We need a carrier for the camera of a classroom robot, 150 a year. It slides up behind the cover's front wall, clicks in, and comes out again by finger.

Take the top middle of its front face as datum. The cover offers two grooves, 26.5 mm long and 2.65 wide, running back from that face. Their floors are 30.3 mm apart and the rails' edges 25.5. The groove on the robot's right has a window in its floor, 20.3 to 24.2 mm down.

The camera looks forward through a round opening, 15 mm down. Its board is 25 x 24 x 1 mm, with M2 holes on 21 x 12.5; the lower pair is level with the lens. The lens block is 8.5 mm square and 5 deep, and the lens ends 6 mm ahead of the board. The front wall leans back toward its top; level with the lens it is about 1.8 mm ahead of the datum. The ribbon leaves downward at the back. The picture must not shake while driving.

The lens has to come close to the wall without touching it. Four posts, 3 mm high on a 2.4 mm plate, set the board back 5.4 mm, so the lens ends 0.6 mm ahead of the plate and 1.2 short of the wall. The lens block passes a 9.4 mm square window.

Each post is 4.2 mm across with a 1.6 mm pilot hole. An M2 x 5 screw gets 4 mm of thread, two diameters.

It is PLA, printed flat in fine layers. The latch then bends along the layers: a finger 18 mm long and 1.5 thick, with a 0.9 mm barb for the window. Its tail hangs 19 mm below the plate beside a fixed grip, with 2.8 mm between them to pinch.

The tongues have play in the grooves, which would let the camera shake. Three nubs, 0.3 mm high, make them 0.05 mm tight instead, as drawn. Prints scatter by about 0.1 mm, so some mounts will come out up to 0.05 mm loose. Try each in its cover; one that rattles is printed again with nubs 0.4 mm high.

CAD program (build123d, mm):

```python
"""Camera mount. The origin is the datum, the top middle of the front face; x points to the robot's right, y up, z back."""

from build123d import *

PILOT_M2 = 1.6
EYE_H = 50.5
MOUNT_TOP_H = 65.5
TONGUE_T = 2.4
TONGUE_W = 2.5
TONGUE_L = 6
LEAD_IN = 0.8
KEYED_T = 3.2  # thickness of the tail's end and of the grip
NUB_R, NUB_H, NUB_INSETS = 1, 0.3, (3, 23)  # 0.05 tight across the groove
FINGER_W, FINGER_L, BARB, BARB_L = 1.5, 18, 0.9, 3.5  # 0.6 % strain going in
RAIL_L = TONGUE_L + FINGER_L + 2.5
TAIL_L = 44
PINCH_L = 10
PINCH_GAP = 2.8
GRIP_W = 6
CAMERA_MOUNT_W = 25
CAMERA_MOUNT_L = 25
CAMERA_POST_D = 4.2
CAMERA_POST_H = 3
LENS_WINDOW = 9.4
CAMERA_HOLES = (21, 12.5)
ON_BASE = (Align.CENTER, Align.CENTER, Align.MIN)
CUT = Mode.SUBTRACT


def block(xs, ys, zs, mode=Mode.ADD):
    """A box between two values of each of x, y and z, in the part being built."""
    with Locations(tuple(sum(span) / 2 for span in (xs, ys, zs))):
        Box(*(abs(span[1] - span[0]) for span in (xs, ys, zs)), mode=mode)


def about(middle, width):
    return middle - width / 2, middle + width / 2


CAMERA_EDGES = (CAMERA_MOUNT_W, 1, TONGUE_T)


def rail_edges(width, hand, plain_t, step, grip_top=None):
    """Both edges of a slide-in mount. The latch's tail stands `step` further out below the rail; it is pinched against a grip, or against the mount itself, and pulled."""
    half, edge, barb = width / 2, width / 2 + TONGUE_W, -TONGUE_L - FINGER_L
    inner, knee = edge - FINGER_W, -RAIL_L - 1
    latch = ((0, 0), (0, -TONGUE_L), (inner, -TONGUE_L), (inner, knee - LEAD_IN), (inner + step, knee - LEAD_IN - step), (inner + step, -TAIL_L), (edge + step, -TAIL_L), (edge + step, knee - step), (edge, knee),
             (edge, barb), (edge + BARB, barb), (edge + BARB, barb + LEAD_IN), (edge, barb + BARB_L), (edge, -LEAD_IN), (edge - LEAD_IN, 0))
    with BuildPart() as edges:
        with BuildSketch():
            Polygon(*[(hand * u, v) for u, v in dict.fromkeys(latch)], align=None)
        extrude(amount=TONGUE_T, dir=(0, 0, 1))
        with BuildSketch():
            Polygon(*[(-hand * u, v) for u, v in ((half, 0), (half, -RAIL_L), (edge, -RAIL_L), (edge, -LEAD_IN), (edge - LEAD_IN, 0))], align=None)
        extrude(amount=plain_t, dir=(0, 0, 1))
        block((hand * (inner + step), hand * (edge + step)), (-TAIL_L, PINCH_L - TAIL_L), (0, KEYED_T))
        if grip_top:
            block(about(hand * (inner + step - PINCH_GAP - GRIP_W / 2), GRIP_W), (-TAIL_L, grip_top), (0, KEYED_T))

        # Three nubs press the tongues on one wall of their grooves, so that the mount can't rock
        middle = half + TONGUE_W / 2
        with Locations((hand * middle, -NUB_INSETS[0], TONGUE_T + NUB_H - NUB_R), *[(-hand * middle, -inset, plain_t + NUB_H - NUB_R) for inset in NUB_INSETS]):
            Sphere(NUB_R)
    return edges.part


edges = rail_edges(*CAMERA_EDGES, 0, -CAMERA_MOUNT_L)
with BuildPart() as mount:
    add(edges)
    block(about(0, CAMERA_MOUNT_W), (-CAMERA_MOUNT_L, 0), (0, TONGUE_T))
    with Locations((0, EYE_H - MOUNT_TOP_H)):
        Box(LENS_WINDOW, LENS_WINDOW, TONGUE_T, align=ON_BASE, mode=CUT)
        with Locations((0, CAMERA_HOLES[1] / 2)), GridLocations(*CAMERA_HOLES, 2, 2):
            Cylinder(CAMERA_POST_D / 2, TONGUE_T + CAMERA_POST_H, align=ON_BASE)
            Hole(PILOT_M2 / 2)

result = mount.part
```
